A crop-spraying drone needs a nose piece that holds its camera and lets cooling air into the body. Datum: the top front edge of the frame plate, on the centreline; x forward, z up.
- It stands on the plate. Two M3 screws come up through the plate at x -5.5, y ±47 and take nuts inside.
- It fills an opening in the body shell, 28.3 mm high, 115.5 mm wide at the plate and 112.5 mm at the top. The shell's face is about 4 mm ahead of the datum. On either side, foam 3 mm high seals the plate's rim to the shell; it ends at y ±56.
- Camera axis at y 0, z 14: body 28 x 19 mm, barrel 12 mm across and 5 mm long, 123° view, M2 threads at y ±11.
- Two filter pads, 34 x 22 x 5 mm, sit inside at y ±33, z 14.75.
- Sun, pesticide mist, hosing down.
- 10,000 a year.

Sun and spray on a visible face suggest ASA, and one injection moulding can combine window frame, camera seat and air inlet. The piece is a shallow tray, 112 x 28 x 18 mm, open to the rear. With the draft, that leaves about 0.4 mm to the shell at the top edge. Beside the tray the gap grows to 1.9 mm at the plate, because its sides stand upright and the opening's lean. Each of the tray's two rounded upper corners leaves another 5 mm². Less the lowest 3 mm at the sides, which the rim's foam fills, these gaps add up to about 110 mm², a fifth of the slots' area, and would let mist and dust in past the filters. A strip of closed-cell foam, 5 mm thick and 13.5 mm wide, closes them. It is stuck on the tray's top and sides, flush with the rear edge, and ends on the rim's foam. Its front edge reaches 3 mm ahead of the datum. The shell's inner face lies 1 to 2 mm ahead, so it squeezes the strip by 1 to 2 mm. The tray's two lower corners are square, because rounded ones would each leave a hole of 5 mm² at the plate, where the strip doesn't reach.

Walls are 2 mm. The floor is 3.5 mm, because the two M3 screws clamp through it. In front of each filter lie three slots of 28 x 3.5 mm, together about 570 mm² for both sides. They end 3 mm short of the pad's ends, so the foam bears all round them.

The camera screws against the inside of the front wall. A collar 2.5 mm high surrounds its barrel with a 12.4 mm hole. Wall and collar make 4.5 mm, so the 5 mm barrel stands 0.5 mm proud and the collar does not cut into the 123° view. The outer front edge is rounded to 2 mm.

The part in CadQuery (millimetres):

```python
"""Nose mask. z points forward, y up and x to the brief's +y; the origin lies 10.5 mm behind the brief's datum and 14 mm above it.
The slots let the cooling air in; a foam strip on the top and sides, flush with the rear edge, closes the gap to the shell."""

from math import radians, tan
import cadquery as cq

DRAFT = 1
BORE_DRAFT = 0.6
CLEAR_3 = 3.4
SHELL_WALL = 2
MASK_X, MASK_W, MASK_H = (116, 134), 112, 28
MASK_SCREWS = [(121, -47), (121, 47)]
FILTER_Y = 33
CAMERA_SCREWS = (-11, 11)


def slope(angle):
    return tan(radians(angle))


depth = MASK_X[1] - MASK_X[0]
inside = depth - SHELL_WALL

# the lower corners stay square, to leave no hole at the plate
plan = cq.Sketch().rect(MASK_W, MASK_H).vertices(">Y").fillet(5)
mask = (
    cq.Workplane("XY")
    .placeSketch(plan)
    .extrude(depth, taper=BORE_DRAFT)
    .faces(">Z")
    .edges()
    .fillet(2)
)

cavity = cq.Sketch().rect(MASK_W - 2 * SHELL_WALL, MASK_H - SHELL_WALL - 3.5).vertices().fillet(3)
mask = mask.cut(
    cq.Workplane("XY", origin=(0, 0.75, 0)).placeSketch(cavity).extrude(inside, taper=BORE_DRAFT)
)

# camera collar; its bore widens toward the inside
collar = cq.Workplane("XY", origin=(0, 0, depth)).circle(17 / 2).extrude(2.5, taper=10)
bore_length = SHELL_WALL + 2.5
bore = (
    cq.Workplane("XY", origin=(0, 0, inside))
    .circle(12.4 / 2 + bore_length * slope(DRAFT))
    .extrude(bore_length, taper=DRAFT)
)
mask = mask.union(collar).cut(bore)

camera_holes = (
    cq.Workplane("XY", origin=(0, 0, inside))
    .pushPoints([(x, 0) for x in CAMERA_SCREWS])
    .circle(2.3 / 2)
    .extrude(SHELL_WALL)
)
air_slots = (
    cq.Workplane("XY", origin=(0, 0, inside))
    .rarray(2 * FILTER_Y, 6, 2, 3)
    .slot2D(28, 3.5)
    .extrude(SHELL_WALL)
)
screw_holes = (
    cq.Workplane("ZX", origin=(0, -MASK_H / 2, 0))
    .pushPoints([(x - MASK_X[0], y) for x, y in MASK_SCREWS])
    .circle(CLEAR_3 / 2)
    .extrude(MASK_H / 2 - 5)
)
mask = mask.cut(camera_holes).cut(air_slots).cut(screw_holes)

result = mask
```
